A magnetic angle sensor at the rear of a servo motor must not see the field of the holding brake in front of it, and this part goes between them, 6,000 times a year. Counted rearward from the back of the bearing's retaining plate, which is 54 mm across with a 30 mm bore, the sensor's face lies on the axis at 6.8 mm, and a 15 mm shaft turning at 3,000 rpm passes through and ends at 1 mm. Three M3 screws on a 44 mm circle, 120° apart, already hold the retaining plate and can be shared; the air is dry and the housing warms to about 90 °C.

Stray field takes the easiest path, so a disc of soft steel leads it sideways before it reaches the sensor. DC01 is cheap, magnetically soft and easy to blank, and zinc keeps it from rusting.

The retaining plate leaves a 30 mm opening round the shaft. I close that down to 17 mm, which keeps 1 mm of air all round the turning shaft. The outside matches the plate's 54 mm.

At 0.8 mm thick the disc ends just before the shaft's end, so it stays clear of whatever carries the sensor's magnet. Three 3.4 mm holes take the screws that are there already, and the disc needs no fastener of its own. How much field still reaches the sensor has to be measured with the brake on and off.

The model, in build123d:

```python
"""Magnetic shield."""

import math
from build123d import *

M3_CLEAR = 3.4
RETAINER_PCD = 44
RETAINER_D = 54
SHIELD_T, SHIELD_BORE = 0.8, 17
UP = (Align.CENTER, Align.CENTER, Align.MIN)


def polar(radius, angle):
    return radius * math.cos(math.radians(angle)), radius * math.sin(math.radians(angle))


def turned(point, angle):
    """A corner (x, y) or (x, y, radius), turned about the shaft."""
    c, s = polar(1, angle)
    return (point[0] * c - point[1] * s, point[0] * s + point[1] * c, *point[2:])


def around(points, count):
    return [turned(p, 360 * k / count) for k in range(count) for p in points]


RETAINER_SCREWS = around([(RETAINER_PCD / 2, 0)], 3)
thickness = SHIELD_T
bore = SHIELD_BORE

with BuildPart() as plate:
    Cylinder(RETAINER_D / 2, thickness, align=UP)
    Hole(bore / 2)
    with Locations(RETAINER_SCREWS):
        Hole(M3_CLEAR / 2)

result = plate.part
```
